Beside each lifting actuator of a scissor mast, something must stop the rod's eye from wandering along its 16 mm pin toward the middle. The pin's ends are held elsewhere and take the thrust, so this part sees only light side forces. Forty are needed a year. The actuator's eye spans 23 to 59 mm from the centreline of the aluminium frame beneath. From the frame's lower pivot, the pin lies 165 mm along and 67 mm up; the frame's top face is 20 mm up and is cut away from 62 to 320 mm. The matching actuator on the other side leaves the strip within 23 mm of the centreline free.

This is a guide, so it can stand on a short footing. The frame offers metal only up to 62 mm along, and the foot starts at 10 mm, which gives 52 mm to weld. The plate then reaches out over the opening to the pin.

I cut it by laser from 5 mm 5052, which welds to the aluminium frame. It stands 17 to 22 mm from the centreline, leaving 1 mm to the eye, so it steers the eye without clamping it.

The outline is a simple triangle: a low nose at the footing, a rounded peak round the pin and a straight lower edge to 210 mm. That edge keeps the plate deep where it overhangs.

The hole is 18 mm, to stay clear of the pin. The steel pin measures 15.96 mm and is carried 62.5 mm either side of the centreline. Under 2500 N from each actuator it bends about 0.14 mm here. A 16 mm hole would give it only 0.02 mm of room, so the guide would take thrust that its footing is not meant for. The 18 mm hole leaves 1 mm all round the pin, and still 5 mm of plate for the rim of the 28 mm eye to rub on. The laser cuts this hole to size; only the holes that carry the pin are reamed after welding.

The part in build123d (millimetres):

```python
"""Inner cheek."""

import math
from collections import defaultdict
from build123d import *

UP = (0, 0, 1)
NOTCH_EDGE = 10  # shorter edges lie inside narrow bend reliefs
RELIEF_REACH = 6  # round a corner where bends and a seam meet
LADDER_WEB = 20
SHAFT_D = 16
ROD_PIN = (165, 67)
CHEEK_T = 5


def outline(*points):
    """A face through corners (x, y), (x, y, radius) or (x, y, -chamfer)."""
    spans = []
    for before, here, after in zip(points[-1:] + points[:-1], points, points[1:] + points[:1]):
        p, size = Vector(here[:2]), here[2] if len(here) > 2 else 0
        u, v = (Vector(before[:2]) - p).normalized(), (Vector(after[:2]) - p).normalized()
        half = math.radians(u.get_angle(v)) / 2
        back = size / math.tan(half) if size > 0 else -size
        crown = p + (u + v).normalized() * (size / math.sin(half) - size) if size > 0 else None
        spans.append((p + u * back, crown, p + v * back))
    edges = []
    for (start, crown, end), following in zip(spans, spans[1:] + spans[:1]):
        if (end - start).length > 1e-6:
            edges.append(Edge.make_line(start, end) if crown is None else Edge.make_three_point_arc(start, crown, end))
        if (following[0] - end).length > 1e-6:
            edges.append(Edge.make_line(end, following[0]))
    face = Face(Wire(edges))
    return face if face.normal_at().Z > 0 else Face(Wire([e.reversed() for e in edges[::-1]]))


def break_edges(sheet, size, shortest=NOTCH_EDGE, eye=0):
    """Chamfers the cut edges on both faces of the sheet being built; of its round holes, only those of the eye's diameter. Size 0 leaves it as the laser does."""
    if not size:
        return
    faces, sides, edges = sheet.faces(), defaultdict(list), []
    for face in faces:
        for edge in face.edges():
            sides[edge].append(face)
    largest = max(face.area for face in faces)
    skin = [face for face in faces if face.area > 0.9 * largest]
    for face in skin:
        for edge in face.edges():
            other = next(side for side in sides[edge] if side != face)
            if face.normal_at(edge @ 0.5).dot(other.normal_at(edge @ 0.5)) > 0.999:
                if other not in skin:
                    skin.append(other)
            elif edge.length > shortest and (not edge.is_closed or abs(edge.length - math.pi * eye) < 0.01):
                edges.append(edge)
    cramped = [edge @ 0.5 for edge in edges if edge.length < size]  # where a seam runs into a bend, the relief has no room for it
    chamfer([edge for edge in edges if all((edge @ 0.5 - spot).length > RELIEF_REACH for spot in cramped)], size)


def actuator_cheek(*tail, edge=0):
    """Lies in XY with the frame's lower pivot at the origin, X along the frame and Y up from it; its foot stands on the frame's top face. Z is the plate's thickness, from 0."""
    y, z = ROD_PIN
    with BuildPart() as cheek:
        extrude(outline((10, LADDER_WEB), *tail, (y + 14, z + 30, 18), (10, LADDER_WEB + 8, 4)), CHEEK_T, UP)
        with Locations(ROD_PIN):
            Hole(SHAFT_D / 2 + 1)  # clear of the pin, which bends under load
        break_edges(cheek, edge)
    return cheek.part


result = actuator_cheek((ROD_PIN[0] + 45, LADDER_WEB))
```
